Between elbow and wrist, a painting robot's forearm needs a light hollow link that lets a 5.5 mm cable through. It spans two shoulders 480 mm apart, each with a spigot 70 mm across and 16 mm long that points toward the other; 8 mm from each shoulder the spigots have six radial M4 threads, 60° apart from 30° on, and a reamed hole, at 180° on the elbow's side and at 0° on the wrist's, into which a 6 mm pin is pressed through the link once it is in place. The elbow's drive can bend it with 204 N m and a wrist drive twist it with 54 N m. A rubber band is stretched over each seam and a cloth sleeve lies over the whole, so nothing may stand proud; 60 are built a year.

Bending at the elbow's end governs. I take drawn 6061-T6 tube, 80 mm outside with a 6 mm wall, cut to 480 mm so that it seats on both shoulders.

Each end is bored to 70 mm for 17 mm. That makes a true seat from a drawn bore of 68 mm, and the extra millimetre keeps the spigot off the step. The wall there is 5 mm: 204,000 / 20,800 = 10 MPa, and still under 20 if the holes take a third of the ring.

The screw holes are countersunk to 9.8 mm, so the heads lie 0.4 mm under the surface and the rubber band lies flat. The pin's holes are reamed to 6.02 mm and set the wrist's angle to the elbow; they lie on opposite sides, as the pins do. A jig locates all the holes, because both ends must agree in angle.

The part in CadQuery (millimetres):

```python
"""Forearm tube."""

import cadquery as cq

FOREARM = 575
TUBE_WALL = 6
SPIGOT, SPIGOT_LENGTH, SCREW, SCREW_COUNT = 70, 16, 4, 6
CUP_WALL = 5
SEAM_PIN = 6
PORT_X = 67
ELBOW_X = 60
FORE_TUBE = FOREARM - ELBOW_X - PORT_X + 2 * SPIGOT_LENGTH
CLEARANCE = 4.5
SUNK_BELOW = 0.4  # a sunk head lies so far under the crown of its tube

seat, deep = SPIGOT / 2, SPIGOT_LENGTH + 1
r = seat + CUP_WALL
bore = r - TUBE_WALL
inner, outer = 0.8, 0.4  # chamfers at the ends

piece = (
    cq.Workplane("XZ")
    .polyline([
        (seat + inner, 0), (r - outer, 0), (r, outer),
        (r, FORE_TUBE - outer), (r - outer, FORE_TUBE), (seat + inner, FORE_TUBE),
        (seat, FORE_TUBE - inner), (seat, FORE_TUBE - deep), (bore, FORE_TUBE - deep),
        (bore, deep), (seat, deep), (seat, inner),
    ])
    .close()
    .revolve(360, (0, 0, 0), (0, 1, 0))
)

# Countersunk screw hole, along x
sink = round(2.24 * SCREW + 2 * SUNK_BELOW, 2)
hole_end = r - CUP_WALL - 0.5
screw_hole = (
    cq.Workplane("XY")
    .polyline([
        (hole_end, 0), (r + 0.5, 0), (r + 0.5, sink / 2 + 0.5),
        (r - (sink - CLEARANCE) / 2, CLEARANCE / 2), (hole_end, CLEARANCE / 2),
    ])
    .close()
    .revolve(360, (0, 0, 0), (1, 0, 0))
)

# The forearm's elbow end is on z = 0. Its pin lies at 180 degrees from x, and the wrist's at 0.
for z, side in ((SPIGOT_LENGTH / 2, -1), (FORE_TUBE - SPIGOT_LENGTH / 2, 1)):
    for k in range(SCREW_COUNT):
        angle = (k + 0.5) * 360 / SCREW_COUNT
        piece = piece.cut(screw_hole.rotate((0, 0, 0), (0, 0, 1), angle).translate((0, 0, z)))
    pin_hole = (
        cq.Workplane("YZ", origin=(side * hole_end, 0, z))
        .circle((SEAM_PIN + 0.02) / 2)
        .extrude(side * (CUP_WALL + 1))
    )
    piece = piece.cut(pin_hole)

result = piece
```
